Where a small servo's lead leaves the case, it gets tugged and bent, and dust can follow it in. This piece guards that place on 200,000 servos a year. The lead is a ribbon of three cores, 3.6 × 1.2 mm, and is bonded to it; two parts of the case close round it in an opening 5.2 mm wide and 2.5 high, with 0.5 mm corners, in a wall 1.0 mm thick in the upper part and 0.9 in the lower. Inside, two screw posts stand 7.2 mm apart, centred on the opening, and a circuit board lies 2.2 mm above the opening's centre.

It has to seal, bend and hold at once, which means rubber. NBR also stands grease. It is transfer moulded between two halves, round a blade that leaves the 3.6 × 1.2 mm passage.

The neck is 5.2 × 2.8 mm in an opening 2.5 high, so the closing case squeezes it by 0.3 mm and grips the lead through it. At 1.1 mm long it spans the wall with 0.1 to spare in the upper part and 0.2 in the lower.

Flanges of 6.4 × 4.0 mm overlap the opening by 0.6 or more all round. The inner one, 0.8 mm thick, takes a tug on the lead. It leaves 0.4 mm to each post and 0.2 to the board. The outer one, 1.3 mm thick, takes a push.

Outside, a nose narrows at 10° until it stands out 3.0 mm, so the lead bends over rubber and not over the edge of the case.

The model, in FreeCAD:

```python
"""Cable boot. Along x, with x = 0 at the outside of the case wall."""

import math

import FreeCAD as App
import Part
from FreeCAD import Vector

BASE_BLEND_R = 0.2
MIDDLE_WALL = 1.0
BLEND_R = 0.3
POCKET_PLAY = 0.05
BOOT_FLANGE, BOOT_FLANGE_OUT = (6.4, 4.0), 1.3
BOOT_NOSE, BOOT_NOSE_OUT, BOOT_TAPER = (5.9, 3.3), 3.0, 10
BOOT_GROOVE, BOOT_FLANGE_IN = (5.2, 2.8), 0.8
BOOT_CORNER_R, GROOVE_CORNER_R = 0.8, 0.5
CORE_D = 1.2


def rounded_rectangle(width, height, radius, x):
    """Wire across the x axis, width along y and height along z."""
    cy, cz = width / 2 - radius, height / 2 - radius
    corners = []
    for y, z, start in ((cy, cz, 0), (-cy, cz, 90), (-cy, -cz, 180), (cy, -cz, 270)):
        corners.append([
            Vector(x, y + radius * math.cos(math.radians(a)), z + radius * math.sin(math.radians(a)))
            for a in (start, start + 45, start + 90)
        ])
    edges = []
    for i, points in enumerate(corners):
        edges.append(Part.Arc(*points).toShape())
        edges.append(Part.LineSegment(points[2], corners[(i + 1) % 4][0]).toShape())
    return Part.Wire(edges)


def rounded_block(size, radius, x, length):
    profile = Part.Face(rounded_rectangle(*size, radius, x))
    return profile.extrude(Vector(length, 0, 0))


def fillet_end(shape, x, radius):
    edges = [e for e in shape.Edges if abs(e.CenterOfMass.x - x) < 1e-4]
    return shape.makeFillet(radius, edges)


def boot_passage(x):
    r = CORE_D / 2
    c = 3 * CORE_D / 2 - r
    return Part.Face(Part.Wire([
        Part.LineSegment(Vector(x, -c, -r), Vector(x, c, -r)).toShape(),
        Part.Arc(Vector(x, c, -r), Vector(x, c + r, 0), Vector(x, c, r)).toShape(),
        Part.LineSegment(Vector(x, c, r), Vector(x, -c, r)).toShape(),
        Part.Arc(Vector(x, -c, r), Vector(x, -c - r, 0), Vector(x, -c, -r)).toShape(),
    ]))


groove = MIDDLE_WALL + 2 * POCKET_PLAY

flange = rounded_block(BOOT_FLANGE, BOOT_CORNER_R, 0, BOOT_FLANGE_OUT)
flange = fillet_end(flange, BOOT_FLANGE_OUT, BASE_BLEND_R)

inset = (BOOT_NOSE_OUT - BOOT_FLANGE_OUT) * math.tan(math.radians(BOOT_TAPER))
nose = Part.makeLoft([
    rounded_rectangle(*BOOT_NOSE, BOOT_CORNER_R, BOOT_FLANGE_OUT),
    rounded_rectangle(BOOT_NOSE[0] - 2 * inset, BOOT_NOSE[1] - 2 * inset,
                      BOOT_CORNER_R - inset, BOOT_NOSE_OUT),
], True, True)
nose = fillet_end(nose, BOOT_NOSE_OUT, BLEND_R)

neck = rounded_block(BOOT_GROOVE, GROOVE_CORNER_R, -groove, groove)
inner_flange = rounded_block(BOOT_FLANGE, BOOT_CORNER_R, -groove - BOOT_FLANGE_IN, BOOT_FLANGE_IN)

boot = flange.multiFuse([nose, neck, inner_flange]).removeSplitter()
passage = boot_passage(-2 * BOOT_NOSE_OUT).extrude(Vector(4 * BOOT_NOSE_OUT, 0, 0))

result = boot.cut(passage).removeSplitter()
Part.show(result)
```
